The removable top cover of a small petrol aircraft needs a well round the fuel filler, so that a hand can reach the cap and spilt petrol runs into the tank's drain cup and not into the body. Measure from the filler's vertical axis and the cup's rim. The cup is 63 mm inside and 71 mm outside. A foam ring of the same diameters, 4.2 mm thick, lies on it and should be squeezed by 1.2 mm. The cap is 58 mm across and stands from 5 to 14.5 mm above the rim; the cover must lift off over it while it is closed. The cover is a 2 mm plastic skin with a 100 mm hole. Its outside is 17 mm above the rim on the centre line and falls about 12 mm to the hole's two sides. Forty a year, in petrol, rain and sun.

Petrol will stand on this piece, and the cover's skin curves across it, so I print it in PA12, which bears petrol and needs no tool at forty a year. A flange 116 mm across and 2 mm thick laps 8 mm under the skin for the glue, and the middle fills the 100 mm hole flush with the outside.

The well has a flat floor 70 mm across, 5 mm above the cup's rim, with sides at 45° so that fingers get round the cap. A 61 mm hole clears the cap by 1.5 mm all round: the cover lifts off over it, and spilt petrol runs down through the gap into the cup. Under the floor a 73 mm recess leaves 2 mm of nylon and puts the seal's seat 3 mm above the rim, which squeezes the 4.2 mm foam by the 1.2 mm asked.

CAD program (build123d, mm):

```python
"""Filler dish. Nylon bears petrol, and leads what is spilt into the tank's scupper. It lifts off with the cover over the closed cap.
The filler's axis stands at x = 0, y = 792, and the cup's rim lies at z = 162, with z up."""

import math
from bisect import bisect
from functools import cache
from build123d import *

Z = Vector(0, 0, 1)
BOND = 0.19
BODY_WALL = 2.0
CHINE_Z = 20  # the upper and the lower shell meet here
NOSE_Y = 320
BOOM_Y = 1400
UPPER = [
    (200, 86, 0, 70, 72, 41, 25, 73), (320, 114, 0, 88, 90, 51, 25, 92), (420, 134, 0, 100, 103, 60, 25, 105),
    (510, 150, 0, 108, 112, 66, 26, 115), (650, 170, 0, 118, 121, 74, 50, 136), (790, 179, 3, 124, 128, 82, 76, 156),
    (900, 176, 30, 120, 133, 87, 81, 161), (1000, 167, 33, 100, 136, 89, 83, 164), (1100, 153, 20, 72, 138, 89, 83, 166),
    (1220, 135, 2, 40, 140, 89, 83, 167), (1300, 133, 0, 36, 142, 89, 83, 167), (1430, 133, 0, 36, 143, 89, 83, 167)]
LOWER = [
    (200, -62, 69, -36, 15), (320, -76, 87, -47, 15), (420, -86, 99, -54, 15), (510, -93, 108, -60, 14), (650, -101, 116, -68, -28),
    (790, -106, 121, -75, -69), (900, -108, 123, -78, -72), (1100, -108, 125, -79, -73), (1220, -100, 127, -72, -66),
    (1300, -87, 129, -62, -56), (1430, -60, 131, -45, -39)]
FILLER_Y = 792
FILLER_Z = 167
FILLER_WELL = 35
FILLER_HOLE = 61
FILLER_DISH, DISH_LAP = 100, 8  # the well is a nylon dish in the hump cover
SCUPPER = (63, 71)


def boss(d, start, way, length, mode=Mode.ADD):
    add(Solid.make_cylinder(d / 2, length, Plane(origin=start, z_dir=way)), mode=mode)


def bore(d, start, way, length):
    boss(d, start, way, length, Mode.SUBTRACT)


def along(rows, s):
    """The row at station s, on curves that pass through the given rows and never overshoot them."""
    rates = [[(v - u) / (b[0] - a[0]) for u, v in zip(a, b)] for a, b in zip(rows, rows[1:])]
    slopes = [rates[0], *([2 * p * q / (p + q) if p * q > 0 else 0 for p, q in zip(a, b)] for a, b in zip(rates, rates[1:])), rates[-1]]
    k = min(max(bisect([r[0] for r in rows], s) - 1, 0), len(rows) - 2)
    h = rows[k + 1][0] - rows[k][0]
    t = (s - rows[k][0]) / h
    return [(1 + 2 * t) * (1 - t) ** 2 * a + t * (1 - t) ** 2 * h * p + t * t * (3 - 2 * t) * b + t * t * (t - 1) * h * q
            for a, b, p, q in zip(rows[k], rows[k + 1], slopes[k], slopes[k + 1])][1:]


def steps(a, b, count):
    return [a + (b - a) * k / (count - 1) for k in range(count)]


def between(a, b, t):
    return tuple(u + (v - u) * t for u, v in zip(a, b))


def level(a, b, z):
    """The point at height z on the line through a and b."""
    return between(a, b, (z - a[1]) / (b[1] - a[1]))


def inset(line, s, wall, thickness=0):
    """The points of line(s), moved to their left by a wall measured square to the skin, and far enough for a plate of this thickness to fit."""
    points, before, after = ([Vector(p) for p in line(s + d)] for d in (0, -1, 1))
    left = [Vector(a.Y - b.Y, b.X - a.X).normalized() for a, b in zip(points, points[1:])]
    out = []
    for p, a, b, m, n in zip(points, before, after, [left[0], *left], [*left, left[-1]]):
        way = (m + n).normalized()
        slope = abs((b - a).dot(way)) / 2
        p = p + way * (wall * math.hypot(1, slope) / way.dot(m) + slope * thickness / 2)
        out.append((p.X, p.Y))
    return out


def profile(plane, *runs):
    """A closed wire on a plane: each list of points is a smooth curve, each single point a corner, with straight lines between them."""
    runs = [[plane.from_local_coords(p) for p in (run if isinstance(run, list) else [run])] for run in runs]
    edges = []
    for run, following in zip(runs, runs[1:] + runs[:1]):
        if len(run) > 1:
            edges.append(Edge.make_spline(run, parameters=list(range(len(run)))))
        if (run[-1] - following[0]).length > 1e-6:
            edges.append(Edge.make_line(run[-1], following[0]))
    return Wire(edges)


def station(y):
    """The plane across the body at y: x to port, then z up."""
    return Plane.XZ.offset(-y)


def crowned(crown, edge, s):
    return crown - (crown - edge) * (0.72 * s ** 2 + 0.28 * s ** 4)


def deck(x, y):
    """A point on top of the front body."""
    crown, hump, hump_half, half, z, *_ = along(UPPER, y)
    return Vector(x, y, crowned(crown - hump, z, x / half) + hump * max(0, 1 - (x / hump_half) ** 2) ** 1.4)


def upper_line(y):
    """The upper half of the body at y, from port to starboard, and 3 mm past the chine."""
    *_, x, z, strake, half = along(UPPER, y)
    corner = (x + (z - strake) * 0.05, strake)
    side = [level(corner, (half, CHINE_Z), CHINE_Z - 3), corner]
    return side + [(u, deck(u, y).Z) for u in steps(x, -x, 29)] + [(-u, v) for u, v in side[::-1]]


def lower_line(y):
    """The lower half of the body at y, from starboard to port."""
    keel, x, z, strake = along(LOWER, y)
    corner = (x + (strake - z) * 0.07, strake)
    side = [level(corner, (along(UPPER, y)[-1], CHINE_Z), CHINE_Z + 3), corner]
    return [(-u, v) for u, v in side] + [(x * s, keel + (z - keel) * s * s) for s in steps(-1, 1, 13)] + side[::-1]


def half_section(way, y, wall):
    p = inset(upper_line if way > 0 else lower_line, y, wall)
    beyond = [(p[k][0], CHINE_Z - way * (5 + wall)) for k in (-1, 0)]
    return profile(station(y), *p[:2], p[2:-2], *p[-2:], *beyond)


@cache
def fuselage(way, wall=0.0):
    """The upper or lower half of the front body without its shoulders, or with a wall the room in it."""
    return Solid.make_loft([half_section(way, y, wall) for y in steps(NOSE_Y - 20 - wall, BOOM_Y + 20 + wall, 38)])


def humped(wall=0.0):
    """The top of the body with the well for the filler cap."""
    r = FILLER_WELL + wall * math.tan(math.pi / 8)
    return fuselage(1, wall).cut(Solid.make_cone(r, r + 25, 25, Plane(origin=(0, FILLER_Y, FILLER_Z - wall))))


under, across_flange = BODY_WALL + BOND, FILLER_DISH + 2 * DISH_LAP
with BuildPart() as p:
    boss(across_flange, (0, FILLER_Y, 150), Z, 40)
    add(fuselage(1, under), mode=Mode.INTERSECT)
    boss(FILLER_DISH - 2 * BOND, (0, FILLER_Y, 150), Z, 40)
    add(humped(), mode=Mode.INTERSECT)
    add(humped(under + 2), mode=Mode.SUBTRACT)
    bore(SCUPPER[1] + 2, (0, FILLER_Y, FILLER_Z - BODY_WALL), -Z, 20)  # the seal's seat
    bore(FILLER_HOLE, (0, FILLER_Y, 150), Z, 40)

result = p.part
```
